Behind a small service door sit a pressure regulator with its gauge, a pressure switch and the door's magnetic catch. They need a common support on the nearest frame post. 300 a year.

Datum: the lower of two M5 threads in the post's front face. The threads are 120 mm apart, one above the other, in the middle of a post 40 mm wide. "Out" means sideways, away from the machine's middle.
- Regulator: 94 mm out, 69 mm up. Pressure switch: 150 mm out, 69 mm up. Each has two M4 screws, 42 mm above and below its centre.
- Catch: 38 mm out, 30 mm up, M4 screws 20 mm above and below.
- Air hoses and a cable leave the regulator and the switch backward.
- Room: from 20 mm inward to 230 mm out.
- Someone setting the pressure pushes with 50 N; nothing may give visibly.

All three units face the door and the post offers one flat face, so a flat plate does it. No bend is needed.

I use 4 mm S235, laser cut to 210 x 150 mm and zinc plated. Four millimetres gives the M4 threads more than five turns, so the units screw straight into the plate and no nuts have to be held behind it.

The plate overhangs the post on one side. A 50 N push on the pressure switch acts 130 mm from the post's edge and moves it 50 x 130³ / (3 x 206,000 x 800) = 0.2 mm. At the regulator, 74 mm out, it is 0.04 mm. The plate bears on nearly the post's whole width, so two M5 screws in one column are enough to stop it tipping.

Behind the regulator and the switch are 24 mm holes for hoses and cable. The corners are rounded to 5 mm.

CAD program (CadQuery, mm):

```python
"""Air bracket, drawn where it stands in the machine: the origin is on the floor in the machine's middle.
The datum, the lower M5 thread in the post's front face, is at (-557, -770, 440). Out is -X, up is +Z, and the door lies toward -Y."""

import cadquery as cq


def pm(half, centre=0):
    return (centre - half, centre + half)


def grid(us, vs):
    return [(u, v) for u in us for v in vs]


BAY = 535
SHEET = 2
INNER = BAY + SHEET
CLEAR = {2: 2.4, 3: 3.4, 4: 4.5, 5: 5.5, 6: 6.6, 8: 9, 10: 11}
LIGHT = (40, 40, 5)
JAMB_X = INNER + LIGHT[0] / 2
JAMB_Y = 750
GAUGE = (-651, 509)
DISPLAY = (-707, 509)
AIR_BRACKET_Z, AIR_BRACKET, CATCH_AT = (440, 560), 4, (-595, 470)
AIR_FACE = -JAMB_Y - LIGHT[1] / 2 - AIR_BRACKET


def air_screws():
    return grid((GAUGE[0], DISPLAY[0]), pm(42, GAUGE[1])) + grid([CATCH_AT[0]], pm(20, CATCH_AT[1]))


xs = (-750, -INNER - 3)
zs = (AIR_BRACKET_Z[0] - 15, AIR_BRACKET_Z[1] + 15)

result = (
    cq.Workplane("XZ", origin=(0, AIR_FACE, 0))
    .moveTo(sum(xs) / 2, sum(zs) / 2)
    .rect(xs[1] - xs[0], zs[1] - zs[0])
    .extrude(-AIR_BRACKET)
    .edges("|Y")
    .fillet(5)
    .pushPoints(grid([-JAMB_X], AIR_BRACKET_Z))
    .hole(CLEAR[5])
    .pushPoints(air_screws())
    .hole(4)
    .pushPoints([GAUGE, DISPLAY])
    .hole(24)  # ways for hoses and lead
)
```
